This is the sun gear between the two stages of a planetary gearhead. A carrier plate drives it, and it drives three planets.

Measure from the plate's rear face, forward positive. The plate is 5 mm thick and 54 mm across, with a 16 mm hole that has a flat 7 mm from the axis. The planets have 30 teeth, module 0.6, 20 degrees, on a 19.8 mm radius, and lie between 7.9 and 19.9 mm. The sun needs 36 teeth, thinned by 0.003 mm to limit play.

Sun and plate float together on two flanged bushes, 8 × 10 × 5.5 mm with a 15 × 1 mm flange, one in each end. Their flanges run between faces at -1.3 and 20.5 mm, with 0.2 mm of play at each.

Peak torque is 5.7 N m at up to 1,333 rpm, in grease. Yearly need: 3,000.

The sun is separate from the plate because a hob could not run out against a 54 mm disc so close to the teeth. It is turned from 16MnCr5 bar, hobbed and nitrided, then ground at its seat and bore.

The bushes' flanges and play leave a length of 19.4 mm. The front 12 mm carries the teeth. Behind them a neck of 19.5 mm lies below the 20.1 mm tooth roots, so the hob runs clear.

The seat is 16.03 mm, a press fit in the plate, with a milled flat that takes the torque positively. It ends 0.1 mm proud of the plate's rear face, so the rear bush's flange bears on the sun itself. One straight bore of 9.98 mm grips both bushes. At peak the tooth load is 5.7/(3 × 0.0108) = 176 N per planet, or about 70 MPa at the roots.

A grinding wheel can't cut a sharp corner between seat and neck. The radius that it leaves would hold the plate's sharp-edged hole off the shoulder, and 0.1 mm of that is enough to lose the proud end. So the seat has a grinding relief beside the neck, 0.7 mm wide and 15.7 mm across.

The part in FreeCAD (millimetres):

```python
"""Output sun. It is a piece of its own, pressed into the input carrier, so that the hob can run out.
z = 0 is the sun's rear end, 0.1 behind the plate's rear face; z points forward."""

import math
import FreeCAD as App
import Part
from FreeCAD import Vector

SPIGOT_PLAY = 0.02  # H7/g6
PRESS, WIDE_PRESS = 0.02, 0.03  # interference in holes up to 12, and in those of 16
BUSH_OD = 10
BUSH_WALL = 1
MODULE, PRESSURE_ANGLE = 0.6, 20
THINNING = 0.003  # of all teeth but the input planets'
OUTPUT_SUN_TEETH = 36
OUTPUT_SUN_TIP = MODULE * (OUTPUT_SUN_TEETH + 2)
SUN_PLAY = 0.2
CARRIER_AT = 9
OUTPUT_FACE = 12
DISC_AT = -11.5
DISC_T = 5
DISC_BORE = 16
DISC_FLAT = 7
SUN_PROUD, SUN_NECK, SUN_BORE, SUN_FLAT = 0.1, 19.5, BUSH_OD - PRESS, DISC_FLAT - SPIGOT_PLAY
OUTPUT_SUN_AT = DISC_AT - SUN_PROUD
OUTPUT_SUN_L = CARRIER_AT - BUSH_WALL - SUN_PLAY - OUTPUT_SUN_AT
OUTPUT_SUN_SEAT, OUTPUT_SUN_FROM = SUN_PROUD + DISC_T, OUTPUT_SUN_L - OUTPUT_FACE
SUN_RELIEF_D, SUN_RELIEF_L = DISC_BORE - 0.3, 0.7  # grinding relief beside the neck, so that the plate's sharp-edged hole meets the shoulder
OUTPUT_SUN_OUTSIDE = [(DISC_BORE + WIDE_PRESS, 0, 0.4), (DISC_BORE + WIDE_PRESS, OUTPUT_SUN_SEAT - SUN_RELIEF_L), (SUN_RELIEF_D, OUTPUT_SUN_SEAT - SUN_RELIEF_L),
                      (SUN_RELIEF_D, OUTPUT_SUN_SEAT), (SUN_NECK, OUTPUT_SUN_SEAT, 0.3), (SUN_NECK, OUTPUT_SUN_FROM),
                      (OUTPUT_SUN_TIP, OUTPUT_SUN_FROM, 0.3), (OUTPUT_SUN_TIP, OUTPUT_SUN_L, 0.3)]
OUTPUT_SUN_INSIDE = [(SUN_BORE, 0, 0.5), (SUN_BORE, OUTPUT_SUN_L, 0.5)]


def polar(r, angle):
    return r * math.cos(math.radians(angle)), r * math.sin(math.radians(angle))


def half_section(outside, inside):
    """The face that is revolved about z to give a turned piece."""
    corners = [*outside, *reversed(inside)]
    points = []
    for k, (d, z, *edge) in enumerate(corners):
        corner = Vector(d / 2, 0, z)
        if not edge:
            points.append(corner)
            continue
        for other in (corners[k - 1], corners[(k + 1) % len(corners)]):
            along = Vector(other[0] / 2, 0, other[1]) - corner
            points.append(corner + along * (edge[0] / along.Length))
    return Part.Face(Part.makePolygon(points + points[:1]))


def tooth_corners(teeth):
    """One pitch of involute outline about +x as arcs, (radius, angle) at each end and middle."""
    pitch, alpha = MODULE * teeth / 2, math.radians(PRESSURE_ANGLE)
    base, low, high = pitch * math.cos(alpha), pitch - MODULE, pitch + MODULE
    width = math.pi * MODULE / 2 - THINNING

    def flank(r):
        roll = math.acos(min(1, base / r))
        return math.degrees(width / 2 / pitch + math.tan(alpha) - alpha - math.tan(roll) + roll)

    side = [(r, flank(r)) for r in (low, pitch - MODULE / 2, pitch, (pitch + high) / 2, high)]
    return [*[(r, -a) for r, a in side], (high, 0), *reversed(side), (low - MODULE / 4, 180 / teeth)]


def gear_outline(teeth, z):
    points = [Vector(*polar(r, a + 360 * k / teeth), z) for k in range(teeth) for r, a in tooth_corners(teeth)]
    arcs = [Part.Arc(points[k], points[k + 1], points[(k + 2) % len(points)]).toShape() for k in range(0, len(points), 2)]
    return Part.Face(Part.Wire(arcs))


sun = half_section(OUTPUT_SUN_OUTSIDE, OUTPUT_SUN_INSIDE).revolve(Vector(0, 0, 0), Vector(0, 0, 1), 360)
sun.rotate(Vector(0, 0, 0), Vector(0, 0, 1), 180 / OUTPUT_SUN_TEETH)  # puts the seam in a tooth gap
# the neck and the seat are thinner than the teeth's root, so only the toothed end is cut
sun = sun.common(gear_outline(OUTPUT_SUN_TEETH, -1).extrude(Vector(0, 0, OUTPUT_SUN_L + 2)))
sun = sun.cut(Part.makeBox(DISC_BORE, DISC_BORE, OUTPUT_SUN_SEAT, Vector(SUN_FLAT, -DISC_BORE / 2, 0)))

result = sun.removeSplitter()
Part.show(result)
```
